- Carries a motor's rotor round a shaft that stands still, and drives the first gear.
- Datum: the motor's rear face, z = 0.
- Still shaft inside: 20 mm, bowing up to 0.21 mm under load; it must never be touched.
- Two ball bearings, bore 25 mm, 7 wide, inner ring 28.8 mm outside: z 4–11 and z 91.8–98.8. Each needs a stop on its inboard side, and the inner rings turn with the part.
- Rotor core: bore 27 mm, from z 30 to 74, held by its fit alone.
- Gear: seated against the front end at z 108.7. Its socket, 25.25 mm inside, reaches 7 mm back over the part; two opposite keys in it are 5 mm wide and 5.5 long.
- 0.77 Nm at 1,365 rpm, about 2 Nm at stall; hot oil.
- Yearly need: 20,000.

Two diameters squeeze this part: the still shaft inside and the 25 mm bearings outside. A bore of 21.5 mm leaves 0.75 mm round the shaft, so 0.5 mm remains for tilt and tolerances after its bow. The wall under the bearings is then about 1.75 mm, ample for 2 Nm.

It is turned and bored from C45 steel tube, which saves drilling out a bar, and ground on journals and core seat so that the rotor runs true. The journals are 25.01 mm, a light press for rings that turn. Between them the tube is 27.06 mm. That step stops both bearings at z 11 and 91.8, and gives the core 0.06 mm of grip. Small chamfers at its ends lead the core on.

The front journal runs on to z 108.7 and enters the gear's socket. One milled pass across the end makes both key slots, 5.2 mm wide and 6 deep, so the keys have play and never bottom.

The part in OpenSCAD (millimetres):

```openscad
// Rotor shaft.

$fn = 96;

ROTOR_BEARING = [25, 37, 7, 28.8];  // ISO 15, 6805
JOURNAL_D = 25.01;
WAVE_L = 1.2;
KEYWAY_W = 5.2;
KEYWAY_L = 6;
THRUST_L = 4.7;  // how far the shaft stands out past the motor's front face
MOTOR_L = 104;
// hollow rotor shaft, and how tight the rotor core sits on it
QUILL_D = 27;
QUILL_BORE = 21.5;
STACK_GRIP = 0.06;
SHIELD_L = 11;
BEARING_FLOOR = SHIELD_L - ROTOR_BEARING[2];
QUILL_SHOULDER = MOTOR_L - SHIELD_L - WAVE_L;
QUILL_END = MOTOR_L + THRUST_L;
eps = 0.01;

bore = QUILL_BORE / 2;
journal = JOURNAL_D / 2;
seat = (QUILL_D + STACK_GRIP) / 2;

module shaft() {
    difference() {
        rotate_extrude()
            polygon([
                [bore, BEARING_FLOOR],
                [journal - 0.5, BEARING_FLOOR],
                [journal, BEARING_FLOOR + 0.5],
                [journal, SHIELD_L],
                [seat - 0.3, SHIELD_L],
                [seat, SHIELD_L + 1],
                [seat, QUILL_SHOULDER - 1],
                [seat - 0.3, QUILL_SHOULDER],
                [journal, QUILL_SHOULDER],
                [journal, QUILL_END - 0.5],
                [journal - 0.5, QUILL_END],
                [bore, QUILL_END]
            ]);

        // slots for the gear's keys
        translate([-QUILL_D / 2, -KEYWAY_W / 2, QUILL_END - KEYWAY_L])
            cube([QUILL_D, KEYWAY_W, KEYWAY_L + eps]);
    }
}

shaft();
```
